A drone's rotor motor needs a fixed base that carries its stator and its shaft bearings. Heights count from the mounting face, on the motor's axis. The mount has a centring spigot of 46.8 mm, 1.5 high, and sends four M5 screws up on a 74 mm circle, 8 mm into the base. Motor leads pass midway between two of the screws, at 38.5 from the axis, through a 14 mm hole. Two 6005 bearings (25 × 47 × 12) fill heights 4 to 16 and 38 to 50; a circlip turns below the lower one. The stator, bore 54.04 and 33 long, starts at height 19; its windings hang down to height 15, between 33 and 47.5 mm from the axis. A magnet can of 109 mm turns round it from height 16 up, and cooling air enters beneath. Peak torque is 19 N m, and the rotor pulls away from the base with about 225 N, or on the four lower motors, which hang upside down, pushes toward it. It works outdoors in spray. Eight go into each drone, 320,000 a year.

At 320,000 a year I die-cast the base in A380 and turn what must run true: the stator's seat and the bore with both bearing seats.

A 5 mm flange, 100 across, carries a hub 54 in diameter and 50 high. The bearing seats are 46.98, a light press, with a 42 mm waist between them whose shoulders stop the rings at heights 16 and 38. The press alone doesn't last in a hot motor: aluminium outgrows the rings' steel, and about 40 K of warming uses up the whole 0.02 mm. Loose rings would creep and wear their seats, so I have both outer rings pressed in with retaining compound. It needs seats free of cutting oil and time to cure before the motor runs, and it must be kept out of the balls. The lower seat runs on down to the mounting face, so the same bore centres the base on the spigot.

The stator is bonded. 19 N m at a radius of 27 mm is 704 N over about 5,200 mm² of hub, only 0.14 MPa. The flange is too thin for the screws, so four 11 mm bosses rise to 14.4 and hold 9.3 mm of thread; each screw sees about 130 N from the torque. Three 15 mm holes lighten the flange, and the hub's foot widens below the stator to give it a shoulder at height 19.

The model, in FreeCAD:

```python
"""Motor base."""

import FreeCAD as App
import Part
from FreeCAD import Vector
from math import cos, radians, sin, tan

DRAFT = 1.5


def tangent(angle):
    return tan(radians(angle))


def polar(r, angle):
    return Vector(r * cos(radians(angle)), r * sin(radians(angle)), 0)


def ring_of(r, count, start=0):
    return [polar(r, start + k * 360 / count) for k in range(count)]


def of_revolution(profile):
    """A profile (radius, z) revolved about z."""
    points = [Vector(r, 0, z) for r, z in profile]
    face = Part.Face(Part.makePolygon(points + points[:1]))
    return face.revolve(Vector(0, 0, 0), Vector(0, 0, 1), 360)


def peg(d, z0, z1, draft=0, at=Vector(0, 0, 0)):
    """d across at z0, narrowing toward z1."""
    height = z1 - z0
    return Part.makeCone(d / 2, d / 2 - height * tangent(draft), height, at + Vector(0, 0, z0))


def gate_flat(shape, x, z):
    """Where a casting's gate is trimmed off"""
    waste = Part.makeBox(10, 100, 40, Vector(0, -50, -20))
    waste.rotate(Vector(0, 0, 0), Vector(0, 1, 0), -0.52)
    waste.translate(Vector(x, 0, z))
    return shape.cut(waste)


PITCH = {3: 0.5, 4: 0.7, 5: 0.8, 6: 1, 8: 1.25}


def tapped(size, depth, at, past=3):
    """Holes drilled up from z = 0. The drill goes so many pitches past the thread."""
    r = round(size - PITCH[size], 1) / 2
    drill_depth = depth + past * PITCH[size]
    hole = of_revolution([
        (0, -1), (size / 2, -1), (size / 2, depth), (r, depth),
        (r, drill_depth), (0, drill_depth + 0.6 * r),
    ])
    return [hole.translated(spot) for spot in at]


DRUM_D = 100
MOTOR_SCREWS = ring_of(37, 4, 45)
MOTOR_CABLE = Vector(-38.5, 0, 0)
MOTOR_PORT = 14
BEARING_D = 47
BEARING_W = 12
BEARINGS_Z = (4, 38)
BEARING_SEAT = BEARING_D - 0.02  # a light press, with retaining compound for when the motor is hot
HUB_D = 54
HUB_TOP = 50
STATOR_Z = 19
BASE_T = 5
BASE_HOLES = tapped(5, 9.3, MOTOR_SCREWS)
BASE_WAIST = 21


def base_bore():
    r, low, high = BEARING_SEAT / 2, BEARINGS_Z[0] + BEARING_W, BEARINGS_Z[1]
    return [(r + 0.5, 0), (r, 0.5), (r, low), (BASE_WAIST, low), (BASE_WAIST, high), (r, high), (r, HUB_TOP - 0.5), (r + 0.5, HUB_TOP)]


base = peg(DRUM_D, 0, BASE_T, DRAFT)
base = gate_flat(base, DRUM_D / 2 - 0.5, 0)

bosses = [peg(HUB_D + 5, BASE_T, STATOR_Z, DRAFT)]
bosses += [peg(11, BASE_T, 14.4, 3, spot) for spot in MOTOR_SCREWS]
bosses.append(of_revolution([(0, STATOR_Z), (HUB_D / 2, STATOR_Z), (HUB_D / 2, HUB_TOP - 0.5), (HUB_D / 2 - 0.5, HUB_TOP), (0, HUB_TOP)]))
base = base.multiFuse(bosses).removeSplitter()

holes = [peg(MOTOR_PORT, 0, BASE_T, -3, MOTOR_CABLE)]
for spot in ring_of(38, 4)[:2] + ring_of(38, 4)[3:]:  # lightening holes
    holes.append(peg(15, 0, BASE_T, -3, spot))
holes.append(of_revolution([(0, 0), *base_bore(), (0, HUB_TOP)]))
holes += BASE_HOLES
for hole in holes:
    base = base.cut(hole)

result = base.removeSplitter()
Part.show(result)
```
